This bearing carries the driven end of a tube mixer's rack at up to 20 rpm and closes the drive tower's window. Sizes in mm; heights from the rack's axis, x from the motor bracket toward the rack.
- Acetal journal, diameter 20.1, ends at x = 1.8 and may move 0.4 toward the motor. Gearwheel from 5.8.
- It drops in and stays by 1 N of weight; a jam pushes it sideways with 33 N and up with 3 N.
- Window: 25 wide, corners R8, sill at -27.5, open upward, through the tower's roof from x = 1.3 on. Wall there: x = 4.8 to 7.4, leaning 1° back.
- Gearbox spigot: diameter 7, 1.3 long, at -17, 4.6 off centre; screw heads 2.1 high, 7.5 either side.
- Pinion, same centre: diameter 14.4, from x = 5.6; hub 6.6.
- Tower inside: 33.8 wide at the axis, 26.9 at its roof, 6.5 up.
- Spills run out over the sill.
- 2 to 42 °C, 70% ethanol wipes; 2,000 a year.

One piece has to be seat, plug and drip path. I mould it in PA6: acetal runs dry on nylon, here at only π x 20.1 x 20 / 60 = 21 mm/s. All its shapes open along the rack's axis, so the mould needs no slides.

The seat is 20.5 mm wide. Just above the axis each side flares only 0.1 mm over 2.75 mm, which adds 33 x 0.1 / 2.75 = 1.2 N of lift in a jam. Friction must then hold the journal down, to be tested. The last 3.5 mm flare 1.8 mm more, to guide it in.

A 33 mm wide flange lies against the wall and laps it by 2.5 mm below the sill. The spout's floor falls 3 degrees and ends 0.8 mm past the wall, so liquid drips off beyond it. The spout's sides end 6.5 mm above the sill; at the pinion's mid-height they would hit its teeth.

A 7.1 mm hole centres the bearing on the spigot. The back is cored 2.4 mm deep, which clears the screw heads by 0.3 mm.

CAD program (CadQuery, mm):

```python
"""Drive bearing. Plugs the tower's window from inside and is trapped there by the bracket. It centres on the gearbox and carries the gearwheel's journal.
The origin lies on the rack's axis at the thrust face, 1.4 mm from the motor bracket; Z points toward the rack and Y up."""

from math import cos, radians, sin, tan
import cadquery as cq

HEIGHT = 85
WALL, DRAFT = 2.5, 1
TOWER_X = -45
TROUGH_Z = 9.5
STEP_Z = 71
WINDOW_W, WINDOW_R, SILL_Z = 25, 8, 34.5
AXIS_Z = 62
RACK_X = 38.5
BLOCK_L = 163
STUB_L = 8
DRIVE_SEAT = 20.5
PLAY = 0.4
END_PLAY = 0.4
MODULE = 0.8
WHEEL_TEETH = 28
PINION_TEETH = 16
MESH_ANGLE = -15  # the pinion stands to one side, so that its teeth push the rack sideways and not up
WHEEL_FACE = 4
BEARING_T, BEARING_W, BEARING_GAP, THIN_WALL, SPOUT_L, SPOUT_H = 5, 33, 0.8, 1.3, 3.2, 6.5
SPIGOT_D = 7
SLOPE = tan(radians(DRAFT))
CENTRES = MODULE * (WHEEL_TEETH + PINION_TEETH) / 2
MOTOR_Y, MOTOR_Z = CENTRES * sin(radians(MESH_ANGLE)), AXIS_Z - CENTRES * cos(radians(MESH_ANGLE))
WHEEL_X = RACK_X - BLOCK_L / 2
THRUST_X = WHEEL_X - STUB_L - END_PLAY
BEARING_X = WHEEL_X - WHEEL_FACE - BEARING_GAP - BEARING_T


def window(inset, top):
    """Outline of the tower's window, seen along the rack, from the gearwheel's axis and cut off at top."""
    x, floor = WINDOW_W / 2 - inset, SILL_Z - AXIS_Z + inset
    wide = x + HEIGHT * SLOPE
    return (
        cq.Sketch()
        .polygon([(-x, floor), (x, floor), (wide, floor + HEIGHT), (-wide, floor + HEIGHT), (-x, floor)])
        .vertices("<Y")
        .fillet(WINDOW_R - inset)
        .reset()
        .push([(0, top - HEIGHT / 2)])
        .rect(BEARING_W, HEIGHT, mode="i")
        .reset()
    )


def saddle(width, top, ramp):
    """A journal's open seat in front of z = 0. Toward its mouth the sides flare, and the thrust face falls back by ramp."""
    half, knee = width / 2, top - 3.5
    side = (
        cq.Workplane("YZ")
        .polyline([(-width, 0), (top - 1.6 * ramp, 0), (top, -ramp), (top, STUB_L), (-width, STUB_L)])
        .close()
        .extrude(width, both=True)
    )
    return (
        cq.Workplane("XY")
        .moveTo(half, PLAY / 2)
        .lineTo(half + 0.1, knee)
        .lineTo(half + 1.9, top)
        .lineTo(-half - 1.9, top)
        .lineTo(-half - 0.1, knee)
        .lineTo(-half, PLAY / 2)
        .threePointArc((0, PLAY / 2 - half), (half, PLAY / 2))
        .close()
        .extrude(STUB_L, both=True)
        .intersect(side)
    )


back, half, top, sill = BEARING_X - THRUST_X, BEARING_W / 2, STEP_Z - WALL - AXIS_Z - 0.05, SILL_Z - AXIS_Z
face, motor = back + BEARING_T, (MOTOR_Y, MOTOR_Z - AXIS_Z)
wall = cq.Plane(
    origin=(0, TROUGH_Z - WALL - AXIS_Z, TOWER_X - WALL - THRUST_X - 0.05),
    xDir=(1, 0, 0),
    normal=(0, SLOPE, 1),
)

# The flange lies on the wall's inner face, which sets the rack's end play
flange = (
    cq.Sketch()
    .polygon([
        (-half, sill - 2.5), (half, sill - 2.5), (half, 0), (half - 3.2, top),
        (3.2 - half, top), (-half, 0), (-half, sill - 2.5),
    ])
    .vertices("<Y")
    .fillet(4)
    .reset()
)
bearing = (
    cq.Workplane("XY", origin=(0, 0, back))
    .placeSketch(flange)
    .extrude(BEARING_T, taper=0.5)
    .cut(cq.Workplane(wall).rect(4 * HEIGHT, 4 * HEIGHT).extrude(HEIGHT))
)

# Plug and spout: what is spilt on the gears runs down a channel and out over the sill
for low, high, height in ((face - 1.5, face, top - sill - 0.1), (face, face + SPOUT_L, SPOUT_H)):
    bearing = bearing.union(
        cq.Workplane("XY", origin=(0, 0, low))
        .placeSketch(window(0.15, sill + height))
        .extrude(high - low, taper=0.5)
    )
bearing = bearing.cut(
    cq.Workplane("XY", origin=(0, 0, face - 1))
    .placeSketch(window(0.15 + THIN_WALL, -DRIVE_SEAT / 2 - THIN_WALL))
    .extrude(SPOUT_L + 1, taper=-3)
)

# The thrust face's top ends behind the edge of the roof's opening, so that drips from there fall into the seat
bearing = bearing.cut(saddle(DRIVE_SEAT, top, 0.9))

# Cored from the dry side, where the motor's screws lie
core = (
    cq.Workplane("XY", origin=(0, 0, back))
    .center(0, sill / 2)
    .rect(BEARING_W - 2 * THIN_WALL, 2.4 - sill)
    .extrude(2.4)
    .edges("|Z")
    .fillet(2.7)
    .cut(cq.Workplane("XY", origin=(0, 0, back)).circle(DRIVE_SEAT / 2 + THIN_WALL).extrude(2.4))
    .cut(cq.Workplane("XY", origin=(*motor, back)).circle(SPIGOT_D / 2 + THIN_WALL).extrude(2.4))
)
bearing = bearing.cut(core)
bearing = bearing.cut(
    cq.Workplane("XY", origin=(*motor, 0)).circle(SPIGOT_D / 2 + 0.05).extrude(2 * BEARING_T, both=True)
)

result = bearing
```
